A latch on the drawer's rail keeps the drawer from running out of its slide until a finger lets it go. Datum: a 3.1 mm hole in the rail's web, 1.2 mm to one side of the rail's centre line.

- A second hole, 6.4 mm, lies 12.7 mm ahead, on the same line along the rail.
- Fully open, the latch must strike a fixed post 68 mm ahead. The post lies on the other side of the centre line, 5.3 to 8.8 mm from it. Load 150 N along the rail.
- A finger can reach only what lies more than 80 mm ahead, and must free the latch with at most 20 N.
- It must return by itself, and latch by itself when the drawer is pushed back in.
- Room: 4.0 mm above the web, 10 mm each side of the centre line. Drawer screw heads begin 101 mm ahead.
- 5 to 40 °C, 50,000 cycles.
- 500,000 a year.

One moulding in PA6-GF30 can be latch, spring and finger piece together. The arm runs almost straight from the hook to the foot, so the 150 N goes down it as a strut. At its root it is 4.4 by 3.8 mm: 9 MPa in compression. The post pushes some 8 mm to one side of the root's middle, and 150 × 8 = 1,200 Nmm alone would bend the root to about 100 MPa. But the arm then swings its neck against the post's inner side, 0.3 mm away, which holds it with about 25 N. That leaves the root at 20 MPa or so at most, and the gap at the neck must stay this small.

The tip reaches 100 mm ahead, which gives the finger 20 mm. Pressed, it moves 8.7 mm to the opposite flange, which stops it. As an even bar 81 mm long, the root strains by 3 × 8.7 × 2.2 / 81² = 0.9 %. The real arm is up to 8.8 mm wide at the hook and hardly bends there, so its root takes more, about 1.1 %. I expect 9 to 14 N, to be tested.

The edge that leads to the hook slopes by 9°. When the drawer goes back in, the post rides along it and the hook snaps behind.

A rivet holds the foot, its head sunk in a counterbore. A 6.3 mm boss in the second hole keeps the lever from turning.

The model, in FreeCAD:

```python
"""Release lever. The arm is a straight strut from the hook to the boss; a finger on the paddle bends it aside.

The origin is on the web, on the rail's centre line; the 3.1 mm hole is at x = 0, y = 1.2. Ahead is -x.
"""

import math

import FreeCAD as App
import Part
from FreeCAD import Vector

INNER_TRAVEL = 147
MIDDLE_X, INNER_X = 6, 2  # the rails' fronts when shut
T, R = 1.21, 1  # the rails' strip, in the first stock gauge over 1 mm, and its inside bend radius
CORNER = R + T
DRAFT, BLEND, CLEAR = 1, 0.5, 0.3  # draft, half on each wall; radius of the tip; running clearance, also the neck's radius
RIVET_HOLE = 3.1
HEAD_D = 5.5
GRIP = 2.7
INNER_H = 24
LEVER_X, LEVER_Y, BOSS_PITCH = 231, 1.2, 12.7
BLOCK_L = 12
STEP_IN = 5.3
POST_OUT = 8.8
POST_L = 5.5
BOSS_D, BOSS_H, BOSS_BORE = 6.3, 1.1, 3.4
LEVER_H, FOOT_W, ROOT_X, FOOT_X, HEEL_X, FOOT_FILLET = 3.8, 12, -19, -15, 10, 2.5
ARM_W, KNEE_X, KNEE_Y, TIP_W = 4.4, -48, -0.8, 2.5  # the arm at its root, where it widens, and its tip
PADDLE_L, PRESS = 32, 8.7  # from the hook to the paddle's tip, and the tip's way to the far flange
HOOK_X, NECK_Y = MIDDLE_X - INNER_X + INNER_TRAVEL + BLOCK_L - LEVER_X, CLEAR - STEP_IN
TIP_X, TIP_Y = HOOK_X - PADDLE_L, INNER_H / 2 - CORNER + R / 4 - PRESS

near, far = LEVER_Y - FOOT_W / 2, LEVER_Y + FOOT_W / 2
outline = [
    (ROOT_X, LEVER_Y - ARM_W / 2), (FOOT_X, near), (HEEL_X, near), (HEEL_X, far), (FOOT_X, far),
    (ROOT_X, LEVER_Y + ARM_W / 2), (KNEE_X, KNEE_Y), (TIP_X, TIP_Y), (TIP_X, TIP_Y - TIP_W),
    (HOOK_X - POST_L, NECK_Y), (HOOK_X, NECK_Y), (HOOK_X, -POST_OUT),
]
radii = [FOOT_FILLET] * 7 + [BLEND] * 2 + [0, CLEAR, 0]  # one for each corner of the outline


def section(z, inset):
    """The rounded outline at height z, with its walls moved in by inset."""
    points = [Vector(x, y, z) for x, y in outline]
    up = Vector(0, 0, 1)
    corners = []
    for i, (point, radius) in enumerate(zip(points, radii)):
        # inward normals of the walls before and after the corner
        n1 = up.cross(point - points[i - 1]).normalize()
        n2 = up.cross(points[(i + 1) % len(points)] - point).normalize()
        shift = (n1 + n2) * (1 / (1 + n1.dot(n2)))
        if radius:
            r = radius if n1.cross(n2).z > 0 else -radius  # negative in an inside corner
            centre = point + shift * r
            middle = (n1 + n2).normalize()
            corners.append([centre + n * (inset - r) for n in (n1, middle, n2)])
        else:
            corners.append([point + shift * inset])

    edges = []
    for i, corner in enumerate(corners):
        edges.append(Part.LineSegment(corners[i - 1][-1], corner[0]).toShape())
        if len(corner) == 3:
            edges.append(Part.Arc(*corner).toShape())
    return Part.Wire(edges)


top_inset = LEVER_H * math.tan(math.radians(DRAFT / 2))
lever = Part.makeLoft([section(0, 0), section(LEVER_H, top_inset)], True, True)

# the boss sits in a hole of the rail
boss_base = Vector(-BOSS_PITCH, LEVER_Y, -BOSS_H)
lever = lever.fuse(Part.makeCylinder(BOSS_D / 2, BOSS_H, boss_base))
lever = lever.cut(Part.makeCylinder(BOSS_BORE / 2, BOSS_H + LEVER_H, boss_base))

rivet_hole = Part.makeCylinder(RIVET_HOLE / 2, LEVER_H, Vector(0, LEVER_Y, 0))
head_depth = LEVER_H + T - GRIP
head_recess = Part.makeCylinder((HEAD_D + CLEAR) / 2, head_depth, Vector(0, LEVER_Y, LEVER_H - head_depth))

result = lever.cut(rivet_hole).cut(head_recess)
Part.show(result)
```
